A cover is needed for the front end of a driverless truck's right leg, 200 a year. Datum: the leg's outer front corner, before rounding; x inward, y rearward, z up from the sill that the cover stands on.

It wraps the leg from the outer side, round the front, to the bay side. The sill below and the lid above, 775 mm apart, both have a 55 mm corner radius that it must follow. The side panel's edge is at y 137. A post's outer face is at x 2, with M5 threads at y 100 and z 135, 329, 481 and 676. The posts are welded, so expect them to be a little out of place. The leg's inner wall has its bay face at x 195 and ends at y 6, with M6 threads at y 25, z 135 and 676.

Pallets and people will brush against it. It should come off with hand tools.

One strip of 2 mm DC01 can wrap all three sides, so the corner has no seam for a pallet to catch. It is laser-cut flat with its holes and then folded.

The outer corner is bent to 53 mm inside, 55 outside, to match sill and lid. A press brake can form that in small steps without a special tool. The bay-side corner is an ordinary tight bend, 2 mm inside.

The outer side ends at y 135, 2 mm short of the side panel. On the bay side a return 40 mm long laps over the wall's end, so its raw edge is covered and the strip is held at both ends.

The four holes at the post are 6.6 mm for M5 screws, which gives 0.8 mm each way for the welded post. Two M6 screws hold the return. Edges are brushed before painting, because hands meet them.

The strip is 773 mm tall, which leaves 2 mm under the lid for paint and for a frame that is a little out. At 775 mm, the whole distance from sill to lid, its paint alone would make it bind.

The part in OpenSCAD (millimetres):

```openscad
// Right nose. x runs outward from the truck's centreline and y forward from its rear: the brief's datum is at x 775, y 1720. z is up from the sill.

$fn = 192;

LENGTH = 1720;
HALF = 775;
HEIGHT = 1120;
BAY = 580;
NOSE_R = 55;
SHELF_Z = 336;
SHELF_T = 6;
PANEL_T = 2;
COVER_T = 3;
EDGE_BREAK = 0.25;  // on the cut edges that a hand meets: brushed where a piece is too large to tumble
SILL_Z = SHELF_Z + SHELF_T;
TOP_Z = HEIGHT - COVER_T;
LID_GAP = 2;  // under the lid, for paint and a frame that is a little out
PANEL_SEAMS = [175, 1585];
POST_YS = [140, 1620];
PANEL_SCREW_ZS = [477, 671, 823, 1018];
NOSE_SCREW_Y = 1695;
NOSE_RETURN = 40;
CLEAR_6 = 6.6;  // ISO 273

edge = EDGE_BREAK;
x = BAY - PANEL_T;
height = TOP_Z - LID_GAP - SILL_Z;
return_r = 2 * PANEL_T;  // outside radius of the return's bend
eps = 0.01;

// Section across the sheet, with its four edges broken.
module section() {
    polygon([
        [edge, 0], [PANEL_T - edge, 0],
        [PANEL_T, edge], [PANEL_T, height - edge],
        [PANEL_T - edge, height], [edge, height],
        [0, height - edge], [0, edge]
    ]);
}

// Flat sheet along y, with a free end at y = 0 whose edges are broken too.
module flange(length) {
    hull() {
        translate([0, edge, edge])
            cube([PANEL_T, length - edge, height - 2 * edge]);
        translate([edge, 0, edge])
            cube([PANEL_T - 2 * edge, length, height - 2 * edge]);
        translate([edge, edge, 0])
            cube([PANEL_T - 2 * edge, length - edge, height]);
    }
}

// Quarter bend about the z axis, r to its outside.
module bend(r) {
    rotate_extrude(angle = 90)
        translate([r - PANEL_T, 0])
            section();
}

module folded() {
    // side
    translate([HALF - PANEL_T, PANEL_SEAMS[1], 0])
        flange(LENGTH - NOSE_R - PANEL_SEAMS[1]);
    translate([HALF - NOSE_R, LENGTH - NOSE_R, 0])
        bend(NOSE_R);

    // front
    translate([x + return_r, LENGTH - PANEL_T, 0])
        rotate([90, 0, 90])
            linear_extrude(HALF - NOSE_R - x - return_r)
                section();

    // return
    translate([x + return_r, LENGTH - return_r, 0])
        rotate([0, 0, 90])
            bend(return_r);
    translate([x, LENGTH - NOSE_RETURN, 0])
        flange(NOSE_RETURN - return_r);
}

// Hole through a sheet whose outward face is at x = face.
module drill(face, y, z, d) {
    translate([face - PANEL_T - eps, y, z])
        rotate([0, 90, 0])
            cylinder(d = d, h = PANEL_T + 2 * eps);
}

difference() {
    folded();
    for (z = PANEL_SCREW_ZS)
        drill(HALF, POST_YS[1], z - SILL_Z, CLEAR_6);
    for (i = [0 : 3 : len(PANEL_SCREW_ZS) - 1])
        drill(BAY, NOSE_SCREW_Y, PANEL_SCREW_ZS[i] - SILL_Z, CLEAR_6);
}
```
